In each motor of a spraying drone two 12 x 24 x 6 mm ball bearings share one 24.01 mm bore, with 9.7 mm between their facing sides. A part is needed that keeps their outer rings apart and passes up to 150 N of rotor lift from the lower ring to the upper, which rests on a lip. It must not touch the turning inner rings. An inner spacer, also 9.7 mm long, turns within it and has a rib of 20.4 mm diameter, by which it should stay roughly centred until the shaft is pushed in. The place is closed and dry; 800 a year.

This is a plain ring, turned from 6061-T6 and parted to length. The length is the one size that matters. At 9.7 mm it equals the inner spacer, so that clamping the inner rings doesn't load the balls sideways.

The outside is 23.85 mm, which leaves 0.08 mm a side in the bore. It slides in by hand after the first bearing.

The bore is 21 mm. That keeps the ring on the outer rings and leaves 0.3 mm a side round the spacer's rib, close enough to hold the spacer in line for the shaft.

The wall is then 1.4 mm and its end face 100 mm². 150 N gives 1.5 MPa, so strength decides nothing here and a light metal will do.

CAD program (CadQuery, mm):

```python
"""Outer sleeve."""

import cadquery as cq

BAY_H = 20
BEARING_D = 24
BEARING_W = 6
BEARING_TOP = 47
CLIP_Z = BAY_H + 4
CLIP_GROOVE = (25.2, 1.3)
BEARING_Z = (CLIP_Z + CLIP_GROOVE[1], BEARING_TOP - BEARING_W)


def ring(d, bore, length):
    return cq.Workplane("XY").circle(d / 2).circle(bore / 2).extrude(length)


SLEEVE_BETWEEN = BEARING_Z[1] - BEARING_Z[0] - BEARING_W
OUTER_SLEEVE = (BEARING_D - 0.15, 21, SLEEVE_BETWEEN)

result = ring(*OUTER_SLEEVE)
```
